- Job: the standing shaft at one end of a conveyor drum motor; nine leads leave through it.
- Datum: inner face of the frame bracket, inwards positive, in mm.
- Bracket: slot 20 wide, plate 25 thick. A terminal box starts at -26 and takes the same flats 2 deep.
- Pressed on: labyrinth collar, bore 29.93, at 9 to 14; seal sleeve, bore 29.95, at 14 to 26.5.
- Ball bearing 30 x 62 x 16 at 28 to 44; its inner ring slides on.
- A pinion of 40.5 turns beside it from 53 inwards, axis 35.25 away, square to the slot's faces.
- Aluminium hub, bore 25, at 77 to 109; key 8 x 7 x 25 opposite the pinion.
- Two M14 x 1.5 nipples enter from outside. A lead packing in a 12.5 chamber ends, with its washer, at 18. An 8 mm lead tube enters from inside.
- Load: 2,250 N at -13; 130 N m at starting.
- Wash water outside, oil inside; 2,000 a year.

Wash water rules out plain steel, so I turn the shaft from 304 bar, drill it from both ends, mill flats and keyway, and grind the journal and stub.

The bending moment is 2,250 N × 49 mm = 110 N m from the bearing's centre inwards. The hub fixes the stub at 25. Counted as a 21 mm round because of the keyway, with an 8.2 bore, it sees 124 MPa, and 177 with the starting torque, against a yield near 205.

The journal is 29.97, so the bearing slides while sleeve and collar grip. Outside them the shaft drops to 29.9, and both pass freely over the end. A 35 mm collar stops the bearing on one side and a circlip on the other.

Beside the pinion, 35.25 less 20.25 leaves a radius of 15. A waist of 28 clears it by 1 mm.

The M14 thread leaves 3 mm of wall at the flats. The 8.2 bore takes the lead tube.

The part in CadQuery (millimetres):

```python
"""Front shaft. z runs inwards, and z = 0 lies 15 mm inwards of the bracket's inner face."""

import cadquery as cq

STUB_FIT = 0.035  # H7/s6: ground shaft stubs in the aluminium hubs
MAIN_BEARING = (30, 62, 16)  # ISO 15 6206, clearance C3: bore, outside, width
SHAFT_CLIPS = {30: (1.5, 28.6, 1.6, 5, 3.5), 20: (1.2, 19, 1.3, 4, 2.6), 17: (1, 16.2, 1.1, 3.8, 2.3), 15: (1, 14.3, 1.1, 3.6, 2.2)}  # DIN 471
SHAFT_KEY = (8, 7, 25, 4, 3.3)  # DIN 6885 A: width, height, length, depth in the shaft, depth in the hub
BOSS_H = 6
MAIN_Z = 13
COLLAR_Z = MAIN_Z + MAIN_BEARING[2]
SHAFT_D, FLATS, SHOULDER_Z, FLAT_L = 30, 20, -15, 26
JOURNAL_D = SHAFT_D - 0.03  # f6: the bearing's standing ring slides on it, also when warm
END_D = SHAFT_D - 0.1  # sleeve and collar pass freely over the shaft's end
BOX_Z, BOX_POCKET = SHOULDER_Z - FLAT_L, 2  # back of the terminal box
FRONT_END_Z = BOX_Z - BOX_POCKET
COLLAR_D, COLLAR_W, WAIST_D, STUB_D, STUB_L = 35, 6, 28, 25, 32
STUB_SEAT_D = STUB_D + STUB_FIT
NIPPLE_D = 14
NIPPLE_THREAD_END_Z = -6
CHAMBER_D = 12.5
CHAMBER_Z = 3
LEAD_BORE = 8.2
GEARBOX_Z = 62

clip_z = MAIN_Z
stub_z = GEARBOX_Z
collar_end_z = COLLAR_Z + COLLAR_W
stub_end_z = stub_z + STUB_L

shaft = (
    cq.Workplane("XZ")
    # nose
    .moveTo(NIPPLE_D / 2, FRONT_END_Z)
    .lineTo(END_D / 2 - 1, FRONT_END_Z)
    .lineTo(END_D / 2, FRONT_END_Z + 1)
    .lineTo(END_D / 2, -BOSS_H - 1)
    .lineTo(JOURNAL_D / 2, -BOSS_H)
    .lineTo(JOURNAL_D / 2, COLLAR_Z)
    # collar
    .lineTo(COLLAR_D / 2 - 0.3, COLLAR_Z)
    .lineTo(COLLAR_D / 2, COLLAR_Z + 0.3)
    .lineTo(COLLAR_D / 2, collar_end_z - 0.5)
    .lineTo(COLLAR_D / 2 - 0.5, collar_end_z)
    # waist and stub
    .lineTo(WAIST_D / 2 + 2, collar_end_z)
    .tangentArcPoint((WAIST_D / 2, collar_end_z + 2), relative=False)
    .lineTo(WAIST_D / 2, stub_z)
    .lineTo(STUB_SEAT_D / 2, stub_z)
    .lineTo(STUB_SEAT_D / 2, stub_end_z - 1)
    .lineTo(STUB_SEAT_D / 2 - 1, stub_end_z)
    # inside
    .lineTo(LEAD_BORE / 2 + 2, stub_end_z)
    .lineTo(LEAD_BORE / 2, stub_end_z - 2)
    .lineTo(LEAD_BORE / 2, CHAMBER_Z)
    .lineTo(CHAMBER_D / 2, CHAMBER_Z)
    .lineTo(CHAMBER_D / 2, NIPPLE_THREAD_END_Z)
    .lineTo(NIPPLE_D / 2, NIPPLE_THREAD_END_Z)
    .close()
    .revolve(360, (0, 0, 0), (0, 1, 0))
)

flats = (
    cq.Workplane("XY", origin=(0, 0, SHOULDER_Z))
    .pushPoints([(-(FLATS + SHAFT_D) / 2, 0), ((FLATS + SHAFT_D) / 2, 0)])
    .rect(SHAFT_D, 2 * SHAFT_D)
    .extrude(-2 * FLAT_L)
)

shaft_groove = (
    cq.Workplane("XY", origin=(0, 0, clip_z - SHAFT_CLIPS[SHAFT_D][2]))
    .circle((SHAFT_D + 1) / 2)
    .circle(SHAFT_CLIPS[SHAFT_D][1] / 2)
    .extrude(SHAFT_CLIPS[SHAFT_D][2])
)

# The floor of the keyway on the +x side of the shaft, with its length along the shaft.
key_seat = cq.Plane((STUB_D / 2 - SHAFT_KEY[3], 0, stub_z + STUB_L / 2), (0, 0, 1), (1, 0, 0))
shaft_keyway = cq.Workplane(key_seat).slot2D(SHAFT_KEY[2], SHAFT_KEY[0]).extrude(SHAFT_KEY[1])

result = shaft.cut(flats).cut(shaft_groove).cut(shaft_keyway)
```
